A drone's video module gives off 1 W through its flat shield can, 19.6 x 19 mm, which faces down. Please design something to carry that heat out over the can's whole area and pass it to the air that enters from below.

The module's own board measures 20.6 x 21 mm. It is held by two 1.4 mm screws, 15 mm apart on its centreline, which run down into plastic posts 3 mm across. Your part goes between can and posts and is clamped by the same screws. The floor with its air slots lies 3.4 mm below the post tops. There is room for about 24 x 24 mm in plan and 0.9 mm in height. Every gram counts, and we need 60,000 a year.

A flat plate is enough to spread the heat, because the can is flat and the clamping screws are already there. Soft aluminium 1050-H14 conducts at about 220 W/m K and is light.

At 0.6 mm thick, carrying the full watt 10 mm across the plate costs 0.010/(220 x 0.0206 x 0.0006), or about 4 K. More metal would add weight and gain little. The step from plate to air is far larger. The underside offers about 440 mm² around the posts. If the full watt left there, it would cost 1/(50 x 0.00044), or about 45 K, at 50 W/m² K in a brisk draught, and about 230 K at 10 W/m² K in still air. Some heat also leaves by the board. Even if the board's upper face sheds as much as the plate, still air costs 1/(10 x 0.00088), or about 114 K, which is too hot for the module and for the plastic posts. So with the rotors still the plate does not keep the module cool at 1 W. Whenever they stand, the module's software must hold it to about 0.3 W on average, which costs about 34 K. The true figures have to be measured in the aircraft, both in hover and switched on with the rotors still. Until then the plate is not shown to keep the module cool in hover either. If the module runs too hot there, it needs more surface or more air, not thicker metal.

The outline is 20.6 x 22 mm, so it covers the whole can. Two 1.6 mm holes pass the screws, and the corners have 2 mm radii. There are no bends, so one stroke of a compound die cuts holes and outline together. That keeps them true to each other, and tumbling takes off the burr that would hold the plate away from the can.

The model, in build123d:

```python
"""Heat spreader."""

from build123d import *

SIDES = (1, -1)
SMALL_CLEAR = 1.6
VIDEO_SCREW_X = 7.5
SPREADER_THICK = 0.6


def both(points):
    """Each place and its mirror image at -x."""
    return [(side * p[0], *p[1:]) for p in points for side in SIDES]


SPREADER_SIZE, SPREADER_R = (20.6, 22), 2

with BuildPart() as plate:
    with BuildSketch():
        RectangleRounded(*SPREADER_SIZE, SPREADER_R)
        with Locations(*both([(VIDEO_SCREW_X, 0)])):
            Circle(SMALL_CLEAR / 2, mode=Mode.SUBTRACT)
    extrude(amount=SPREADER_THICK)

result = plate.part
```
